Head housing for a gas flowmeter, outdoors on top of its probe: -20 to 60 °C, IP65. A fitter who connects cables must not bare the electronics. The whole meter may weigh 3 kg. 3,000 a year.

Datum is the drum's centre: x right, y up, z forward, in mm.
- Screw covers, front and rear: M95 x 1.5, stopping at z = ±21. Each seals by its 95.5 bore on a 92 x 2 O-ring.
- Boards, 83 across, on M3 threads at (±35.5, 11) and (±32, -19): in front on 30 mm pillars that stand at z = 16, at the rear directly at z = -17.
- Plant cables: M20 x 1.5 glands left and right at y = 35, to the rear. M5 earth screw at (0, 13, -17).
- M12 gland between front and rear at (-22, -2), seated at z = 6.
- Probe neck from below: shoulder at y = -54.5; above it a 24 pilot, 12 long, with a 21 x 2 O-ring at 9.2, then M20 x 1.5. M4 lock screw at 3.5. Its plug, 11.8 x 4.5, goes to the front.

Wiring and electronics get a chamber each, with a 4 mm partition between them and a cover at each end. The cable duct opens only to the rear. The probe's leads come up under a hood that opens only to the front, through a hatch of 13 x 7 mm that passes their plug.

Aluminium keeps it light: drum and partition alone hold about 110 cm³, and steel would add 110 x 5.2 g = 0.57 kg. The metal over the duct is more than 10 mm thick. Pressure casting would leave pores there, so it is gravity die cast in A356, with 1.5 degrees of draft. Threads and sealing faces are then machined.

- **Cover seals:** grooves 92.2 mm across leave a gap of 1.65 mm, which squeezes the 2 mm ring by 17%. The wall under them is about 2.1 mm.
- **Neck bore:** 25.2 mm wide for the first 5.8 mm. The neck's O-ring, 25 mm across, thus passes the lock screw's hole without being cut, and is squeezed only further in.

The part in build123d (millimetres):

```python
"""Housing."""

from math import radians, tan
from build123d import *

ENTRY_M, FINE_P = 20, 1.5  # M20 x 1.5: cable entries (EN 60423) and neck
COVER_M = 95
FEED_M = 12
EARTH_M = 5
LOCK_M = 4
POST_M = 3
PILOT_D = 24
LOCK_Z = 3.5
DRAFT, EDGE_BREAK = 1.5, 0.5
SLOPE = tan(radians(DRAFT))
DRUM_D, SEAM_Z = 101, 21
SPIGOT_Z, MOUTH_D, PARTITION = 35, 88.5, 4
GROOVE_D = 92.2
GROOVE_W = 3
LEAD_IN = 0.6
BLOCK_W, BLOCK_TOP, BLOCK_Z = 81, 54.5, 18
ENTRY_X, ENTRY_Y, ENTRY_D = 49.5, 35, 34
ENTRY_TAP, ENTRY_DRILL, ENTRY_CORE, DUCT_D = 15, 17.5, 14, 26
FOOT_D, FOOT_Y = 33, 54.5
HOOD_D, HOOD_Y, LEADS_Y, SOCKET_L, FOOT_TAP, FOOT_DRILL, FOOT_CORE = 29, 16, -25, 12.5, 27.5, 30, 34.5
PASS_D, PASS_L = PILOT_D + 2 * LEAD_IN, 5.8  # lets the neck's O-ring pass the lock screw's hole
POSTS = [(-35.5, 11), (35.5, 11), (-32, -19), (32, -19)]
POST_D, POST_FRONT, POST_REAR, POST_CORE, POST_TAP, POST_DRILL = 7.5, 16, 17, 2.5, 7.5, 9.5
HATCH_W, HATCH_H, HATCH_R = 13, 7, 2.5  # in the hood: the probe's plug, 11.8 x 4.5, passes it
FEED_X = -22
FEED_Y = -2
FEED_Z = 6
EARTH_Y, EARTH_CORE, EARTH_TAP, EARTH_DRILL = 13, 4.2, 9, 11.5  # its face is masked from the paint
ENTRIES = [Location((side * ENTRY_X, ENTRY_Y, 0), (0, side * 90, 0)) for side in (-1, 1)]
FOOT, REAR = Location((0, -FOOT_Y, 0), (90, 0, 0)), Rot(0, 180, 0)
UP, DOWN = (Align.CENTER, Align.CENTER, Align.MIN), (Align.CENTER, Align.CENTER, Align.MAX)
CUT = Mode.SUBTRACT


def section(*points):
    """Half section through (diameter, z) points, to revolve about z."""
    with BuildSketch(Plane.XZ) as half:
        Polygon(*[(d / 2, z) for d, z in points], align=None)
    return half.sketch


def boss(d, length, mode=Mode.ADD):
    """A drafted boss that is d across at its end."""
    Cone(d / 2 + length * SLOPE, d / 2, length, align=UP, mode=mode)


def tapped_hole(d, depth, core, drilled):
    Cylinder(d / 2, depth, align=DOWN, mode=CUT)
    Cylinder(core / 2, drilled, align=DOWN, mode=CUT)


def housing_casting(stock):
    """The housing as cast, with stock on spigots, top, entries and neck."""
    wall, seam, end = PARTITION / 2, SEAM_Z + stock, SPIGOT_Z + stock
    with BuildPart() as casting:
        boss(DRUM_D, seam)
        boss(COVER_M + 2 * stock, end)
        with BuildSketch():
            with Locations((0, ENTRY_Y)):
                RectangleRounded(BLOCK_W, 2 * (BLOCK_TOP - ENTRY_Y) + 1, 3)
                if stock:
                    Rectangle(BLOCK_W - 4, 2 * (BLOCK_TOP - ENTRY_Y + stock) + 1)
        extrude(amount=BLOCK_Z, taper=DRAFT)
        mirror(about=Plane.XY)
        for place, d in (*[(entry, ENTRY_D) for entry in ENTRIES], (FOOT, FOOT_D)):
            with Locations(place * Pos(0, 0, -SOCKET_L)):
                boss(d, SOCKET_L + stock)

        # Electronics and terminal chambers on either side of the partition
        for side in (-1, 1):
            revolve(section((0, side * wall), (MOUTH_D - 2 * (SPIGOT_Z - wall) * SLOPE, side * wall),
                            (MOUTH_D + 2 * stock * SLOPE, side * end), (0, side * end)), Axis.Z, mode=CUT)
        fillet(casting.edges().filter_by(lambda e: abs(abs(e.center().Z) - wall) < 0.01 and e.is_closed), 1.5)

        # The cable duct opens to the rear, the hood over the neck to the front
        with Locations((0, ENTRY_Y)):
            Cylinder(DUCT_D / 2, BLOCK_W - 2, rotation=(0, 90, 0))
        with BuildSketch(Plane.XY.offset(-DUCT_D)):
            with Locations((0, ENTRY_Y - 6.5)):
                RectangleRounded(36, 19, 3)
        extrude(amount=DUCT_D - wall, taper=2, mode=CUT)
        revolve(Plane.XZ * section((0, HOOD_Y), (HOOD_D - 10, HOOD_Y + 1), (HOOD_D, HOOD_Y + 11), (HOOD_D, MOUTH_D / 2),
                                   (0, MOUTH_D / 2)), Axis.Y)
        with BuildSketch():
            with Locations((0, LEADS_Y)):
                RectangleRounded(HATCH_W, HATCH_H, HATCH_R)
        extrude(amount=HOOD_D / 2 + 1, taper=-2 * DRAFT, mode=CUT)
        for place, depth in (*[(entry, ENTRY_X) for entry in ENTRIES], (FOOT, FOOT_CORE)):
            with Locations(place * Pos(0, 0, -depth)):
                Cone(ENTRY_CORE / 2, ENTRY_CORE / 2 + DRUM_D * SLOPE, DRUM_D, align=UP, mode=CUT)

        # Posts for the boards, earth screw and feedthrough
        for plane, height in ((Plane.XY, POST_FRONT), (REAR, POST_REAR)):
            with BuildSketch(plane):
                for x, y in POSTS:
                    SlotCenterPoint((1.1 * x, 1.1 * y), (x, y), POST_D)
            extrude(amount=height, taper=DRAFT)
        with Locations(REAR * Pos(0, EARTH_Y)):
            boss(2 * EARTH_M + 1, POST_REAR)
        with Locations((FEED_X, FEED_Y)):
            boss(FEED_M + 7, FEED_Z)
        rounds = casting.edges().filter_by(GeomType.CIRCLE)
        fillet([e for e in rounds if abs(abs(e.center().Z) - wall) < 0.01 and e.is_closed], 1.5)
        fillet([e for e in rounds if abs(abs(e.center().Z) - BLOCK_Z) < 0.01 and e.radius > MOUTH_D / 2], 1.5)
    return casting.part


spigot = [(DRUM_D + 2, SEAM_Z), (GROOVE_D, SEAM_Z), (GROOVE_D, SEAM_Z + GROOVE_W), (COVER_M, SEAM_Z + GROOVE_W),
          (COVER_M, SPIGOT_Z - 1), (COVER_M - 2, SPIGOT_Z), (DRUM_D + 2, SPIGOT_Z)]
with BuildPart() as housing:
    add(housing_casting(0))
    split(bisect_by=Plane.XZ.offset(-BLOCK_TOP))
    for place in (*ENTRIES, FOOT):
        chamfer(housing.faces().filter_by(Plane(place)).sort_by_distance(place.position)[0].outer_wire().edges(), EDGE_BREAK)
    with BuildSketch(Plane.YZ):
        with Locations((BLOCK_TOP, -BLOCK_Z), (BLOCK_TOP, BLOCK_Z)):
            RegularPolygon(EDGE_BREAK, 4)
    extrude(amount=BLOCK_W / 2, both=True, mode=CUT)
    for side in (-1, 1):
        revolve(section(*[(d, side * z) for d, z in spigot]), Axis.Z, mode=CUT)
    with Locations(*ENTRIES):
        tapped_hole(ENTRY_M, ENTRY_TAP, ENTRY_M - FINE_P, ENTRY_DRILL)
    with Locations(FOOT):
        tapped_hole(ENTRY_M, FOOT_TAP, ENTRY_M - FINE_P, FOOT_DRILL)
        Cylinder(PASS_D / 2, PASS_L, align=DOWN, mode=CUT)
        with Locations((0, 0, -PASS_L)):
            CounterSinkHole(PILOT_D / 2, PASS_D / 2, SOCKET_L - PASS_L, 90)
    with Locations(Location((0, LOCK_Z - FOOT_Y, 0), (0, 90, 0))):
        Cylinder(LOCK_M / 2, FOOT_D, align=UP, mode=CUT)
    with Locations(*[Pos(*at, POST_FRONT) for at in POSTS], *[REAR * Pos(*at, POST_REAR) for at in POSTS]):
        tapped_hole(POST_M, POST_TAP, POST_CORE, POST_DRILL)
    with Locations(REAR * Pos(0, EARTH_Y, POST_REAR)):
        tapped_hole(EARTH_M, EARTH_TAP, EARTH_CORE, EARTH_DRILL)
    with Locations((FEED_X, FEED_Y)):
        Hole(FEED_M / 2)

result = housing.part
```
